Owners of a small outdoor rover want to add a row of sockets at either end. This panel closes the opening until then, and afterwards carries the sockets.

- It covers an opening 91 x 19.5 mm in a flat metal face.
- Round the opening lies a 2 mm rubber cord, 96 x 24.5 mm on its centre line, standing 0.5 mm out of its groove. The panel must press it flush.
- Six M3 x 5 screws hold it, at 0 and ±52 mm across and ±16.25 mm up from the opening's middle. Their threads are 4.3 mm deep and blind.
- The flat face is 41.5 mm high, and the next panels start 62 mm from the middle.
- Owners must be able to drill it with hand tools and replace it if they spoil it.
- It meets splashes and dust. We need 1,000 a year.

A panel meant to be drilled by its owner should be flat, cheap to replace and easy to cut, so I use 1.5 mm phenolic laminate, routed from sheet. It doesn't corrode and needs no insulation round sockets.

The thickness suits the screws: 5 - 1.5 leaves 3.5 mm in a 4.3 mm thread, so they clamp before they reach the bottom. Anything under 0.7 mm would let them bottom first.

The outline is 111 x 40 mm with 2 mm corners. That leaves 3.5 mm from the outer screws' centres to the ends, 3.75 mm to the long edges, and 6.5 mm to the next panel. The middle pair of screws halves the span over which the cord could lift the long edges. Holes are 3.4 mm. Both faces are alike, so it can't be fitted wrongly.

The part in CadQuery (millimetres):

```python
"""Large panel."""

import cadquery as cq

BOTH = (1, -1)
SHEET = 1.5
M3_CLEAR = 3.4
PANEL_H, PANEL_R, PANEL_SCREW_Z = 40, 2, 16.25
LARGE_W, LARGE_SCREW_X = 111, 52
LARGE_SCREWS = [(k * LARGE_SCREW_X, s * PANEL_SCREW_Z) for s in BOTH for k in (-1, 0, 1)]

plate = (
    cq.Workplane("XY")
    .rect(LARGE_W, PANEL_H)
    .extrude(SHEET)
    .edges("|Z")
    .fillet(PANEL_R)
)

result = plate.cut(
    cq.Workplane("XY")
    .pushPoints(LARGE_SCREWS)
    .circle(M3_CLEAR / 2)
    .extrude(SHEET)
)
```
